Plate that carries the padded shin shell of a walking exoskeleton, one on each leg, 100 a year. The same piece has to fit left and right, turned over.

- Datum: the shank tube's axis; distances run from it toward the wearer's other leg, heights from the plate's middle.
- A support arm 22 mm high ends at 52 mm. Two M5 screws hold the plate on its front face, at 34 and 46 mm.
- The shell's saddle sits behind the plate at 83 mm and is 36 mm wide. Its lips reach over the plate's upper and lower edges and are 50.2 mm apart.
- One M6 screw clamps the saddle through the plate. It must be adjustable by 6 mm to either side.
- The saddle pushes the plate forward, off the arm, with up to 910 N.

The lips set the height: 50 mm, with 0.2 mm of play. The saddle's edge can come in to 59 mm, so the plate has to be at full height from there. It tapers from 18 mm at its tip up to a shoulder at 56 mm and runs on to 124 mm. It is the same above and below the middle, so turning it over serves the other leg.

Thickness follows from bending at the M5 hole at 46 mm, with the saddle set to 89 mm: 910 N × 43 mm = 39 N m. The plate is 40.6 mm high there, less a 5.5 mm hole. At 8 mm thick that makes 374 mm³ and 105 MPa, far under the 503 MPa at which 7075 yields.

The M6 runs in an 18.6 × 6.6 mm slot, which gives the 6 mm each way. Four more slots of 18 × 4.5 mm surround it. The outline is milled from plate, with 8 mm corner radii.

The part in CadQuery (millimetres):

```python
"""Shin plate."""

import cadquery as cq


def grid(us, vs):
    return [(u, v) for u in us for v in vs]


SHIN_X = -83
SHIN_ARM_H = 22
SHIN_PLATE_T, SHIN_PLATE_H, SHIN_PLATE_X, SHIN_PLATE_SCREWS = 8, 50, (-22, -56, -124), (-34, -46)  # tip, shoulder, end
SHIN_SLOTS, SHIN_SLOT = grid((SHIN_X - 26, SHIN_X + 22), (-16, 16)), (18, 4.5)
ROCKER_SLOT = (18.6, 6.6)  # sets the shell 6 mm to either side

tip, shoulder, end = SHIN_PLATE_X
half = [(tip, SHIN_ARM_H / 2 - 2), (shoulder, SHIN_PLATE_H / 2), (end, SHIN_PLATE_H / 2)]

result = (
    cq.Workplane("XY")
    .polyline(half + [(x, -y) for x, y in half[::-1]])
    .close()
    .extrude(SHIN_PLATE_T)
    .edges("|Z")
    .fillet(8)
    .faces(">Z")
    .workplane(origin=(0, 0, 0))
    .pushPoints(SHIN_SLOTS)
    .slot2D(*SHIN_SLOT)
    .cutThruAll()
    .pushPoints([(SHIN_X, 0)])
    .slot2D(*ROCKER_SLOT)
    .cutThruAll()
    .pushPoints(grid(SHIN_PLATE_SCREWS, (0,)))
    .hole(5.5)
)
```
